- Covers the guide and levers of a miniature gripper against crumbs. The fitter pulls it off by hand to grease them.
- Datum: lower rim, Z 0; X along the jaws' travel. Outline below it: 32 × 15.5 mm, narrow faces crowned to 60 mm radius.
- Housing neck inside: 29.9 × 13.4 mm, up to Z 12.3. On each end a ridge reaches X 15.5 between Z 0.8 and 2.9, with a gap in the middle for a lever slot.
- Two jaws pass out through the ends and the top. Their section: foot 8.95 mm wide from Z 5.7 to 9.0, web 4.5 mm to Z 11.8, post 7 mm above.
- The posts reach from X 10.9 to 17.9 when open. Shut, their outer faces are at X 14.84, and the cap must go on in that position.
- A rod rises to Z 10.1 in the middle.
- 10,000 a year, 5 to 60 °C.

It has to flex over the ridges many times without a tool, so I mould it in polyamide with thin walls: 0.8 mm at the sides and 1 mm in the roof. It is 13.5 mm high. The inside is smooth, so it slides past the shut jaws and the neck.

Two eyes in each end wall, 3 mm wide and 1.6 mm high, snap over the ridges, which stand about 0.4 mm past the wall's inner face. Holes do not reach into the room as hooks would.

The end openings follow the jaw's section with 0.3 mm of clearance, so a tongue on each side lies in the jaw's groove and keeps the gap small. Above them a slot for each post runs through the roof, with a bridge 14.5 mm wide between the two. A bridge of 8 mm would be too narrow to keep crumbs out: with the jaws open, each slot would leave a hole of 6.9 × 7.6 mm over the guide, from X 4 to the post at X 10.9. At 14.5 mm the bridge ends at X 7.25, 0.6 mm short of the shut posts' inner faces at X 7.84, and clears the jaws' feet below it, which rise to Z 11.2 there. About 3.7 mm stays open beside each open post, 3.06 mm of it for the jaw's travel, and smaller crumbs can still fall in there.

The tool parts at the rim and opens along Z, with 0.5° of draft. A slide at each end forms the eyes and the window under the tongues.

The model, in CadQuery:

```python
"""Cap. Origin: the middle of its lower rim. It is smooth inside, so that it passes the shut jaws and the guide's ends."""

from math import radians, sqrt, tan
import cadquery as cq

LOOSE = 0.2  # beside moulded faces
EDGE = 0.3  # edge radii and lead-ins
ROOT_R = 0.25  # inside corners of mouldings
DRAFT = 0.5
BODY_W = 32
BODY_T = 15.5
SIDE_R, CORNER_R = 60, 0.4
SHOULDER_Z = 35
BAND_H = 2.5
CAP_TOP = 51
CAP_WALL, CAP_ROOF = 0.8, 1
BRIDGE_W = 14.5  # just passes between the shut posts
POST_T = 7
GUIDE_Z, GUIDE_H, GROOVE_H = 43.2, 3.3, 2.8
GUIDE_W = 9
WEB_T = 4.5
CAP_Z = SHOULDER_Z + BAND_H
CATCH_Z = 38.3
EYE_Z, EYE_H, EYE_Y = CATCH_Z + LOOSE, 1.6, 1.8
JAW_CLEAR = 0.3
JAW_WINDOW_W = GUIDE_W + 2 * JAW_CLEAR


def corner_x(inset=0):
    """Where a crowned narrow face meets a broad face."""
    return BODY_W / 2 - SIDE_R + sqrt((SIDE_R - inset) ** 2 - (BODY_T / 2 - inset) ** 2)


def outline(inset=0, corner=CORNER_R):
    """The body's section, inset all round."""
    x, y, apex = corner_x(inset), BODY_T / 2 - inset, BODY_W / 2 - inset
    return (
        cq.Sketch()
        .arc((x, -y), (apex, 0), (x, y))
        .segment((x, y), (-x, y))
        .arc((-x, y), (-apex, 0), (-x, -y))
        .segment((-x, -y), (x, -y))
        .assemble()
        .vertices()
        .fillet(corner)
        .reset()
    )


def stepped_slot(length, *steps):
    """A slot along X, as (width, from z, to z) for each step."""
    slot = cq.Workplane("XY")
    for width, low, high in steps:
        slot = slot.union(
            cq.Workplane("XY", origin=(0, 0, low)).box(length, width, high - low, centered=(True, True, False))
        )
    return slot


def cap_shape(inset, height, edge):
    """The cap's outside, or the room in it."""
    low, high = outline(inset), outline(inset + height * tan(radians(DRAFT)))
    return (
        cq.Workplane("XY")
        .placeSketch(low, high.moved(cq.Location(cq.Vector(0, 0, height))))
        .loft(ruled=True)
        .faces(">Z")
        .edges()
        .fillet(edge)
    )


def jaw_slot(length):
    """The opening in each end of the cap: the jaw's section, with a tongue in each groove."""
    foot, groove = GUIDE_Z - CAP_Z, GUIDE_Z + GUIDE_H - CAP_Z
    return stepped_slot(
        length,
        (JAW_WINDOW_W, foot - JAW_CLEAR, groove + JAW_CLEAR),
        (WEB_T + 2 * JAW_CLEAR, groove + JAW_CLEAR, groove + GROOVE_H - JAW_CLEAR),
        (POST_T + 2 * JAW_CLEAR, groove + GROOVE_H - JAW_CLEAR, CAP_TOP - CAP_Z),
    )


height = CAP_TOP - CAP_Z
outside, room = cap_shape(0, height, EDGE), cap_shape(CAP_WALL, height - CAP_ROOF, ROOT_R)
cap = outside.cut(room)

# Two eyes in each end wall snap over the neck's catches
eye_w = JAW_WINDOW_W / 2 - EYE_Y
eye_y, eye_z = EYE_Y + eye_w / 2, EYE_Z - CAP_Z + EYE_H / 2
eyes = (
    cq.Workplane("YZ")
    .pushPoints([(-eye_y, eye_z), (eye_y, eye_z)])
    .rect(eye_w, EYE_H)
    .extrude(BODY_W / 2, both=True)
)
cap = cap.cut(eyes)

# A slot for each jaw, from the bridge out through the end wall
slot_l = BODY_W / 2
for s in (1, -1):
    cap = cap.cut(jaw_slot(slot_l).translate((s * (BRIDGE_W + slot_l) / 2, 0, 0)))

result = cap
```
